Forty times a year, a suction hose of 80 mm bore has to be joined to a steel sheet. In each machine this happens twice: at a 2 mm dust hood and at a 4 mm cabinet floor, both with a hole of 80.2 mm.

The hose needs 30 mm of grip for its 12 mm wide clip, and must stay 10 mm clear of the sheet. At the floor, the plant's own 80 mm line is pushed on from below, where the frame reaches 50 mm under the sheet and the ground lies 95 mm lower. Inside the hood, an abrasive wheel turns 44 mm behind the sheet. The air carries metal dust at 350 m³/h.

A plain length of steel tube does this, sawn and tumbled. S235 welds to both sheets, and the same piece serves hood and floor.

The outside is 80 mm, which suits the hose's bore. It is not sure to enter the 80.2 mm hole: precision tube of this size may be 0.4 mm over size, and structural tube 0.8 mm. So the designers of the hood and the floor are asked to cut both holes at 81 mm, which lets in even a tube of 80.8 mm. The weld closes the gap, which is 0.9 mm all round if the tube is 0.8 mm under size. The model shows the tube alone, at its nominal 80 mm. With a 2 mm wall the bore is 76 mm, and the air runs at 350 / 3,600 / 0.00454 = 21 m/s. The tube has no step inside for dust to settle on.

It is 70 mm long. On the hose's side 40 mm stand out: 10 mm for the weld and 30 mm for hose and clip. The other 30 mm pass through the floor and leave 26 mm below it for the plant's line, inside the frame's 50. At the hood they stand 28 mm inside, and end 16 mm short of the wheel.

The model, in FreeCAD:

```python
"""Spigot."""

import FreeCAD as App
import Part
from FreeCAD import Vector

SPIGOT_D = 80
SPIGOT_WALL = 2
SPIGOT_SPAN = (-30, 40)

z0, z1 = SPIGOT_SPAN
outside = Part.makeCylinder(SPIGOT_D / 2, z1 - z0, Vector(0, 0, z0))
inside = Part.makeCylinder(SPIGOT_D / 2 - SPIGOT_WALL, z1 - z0, Vector(0, 0, z0))

result = outside.cut(inside)
Part.show(result)
```
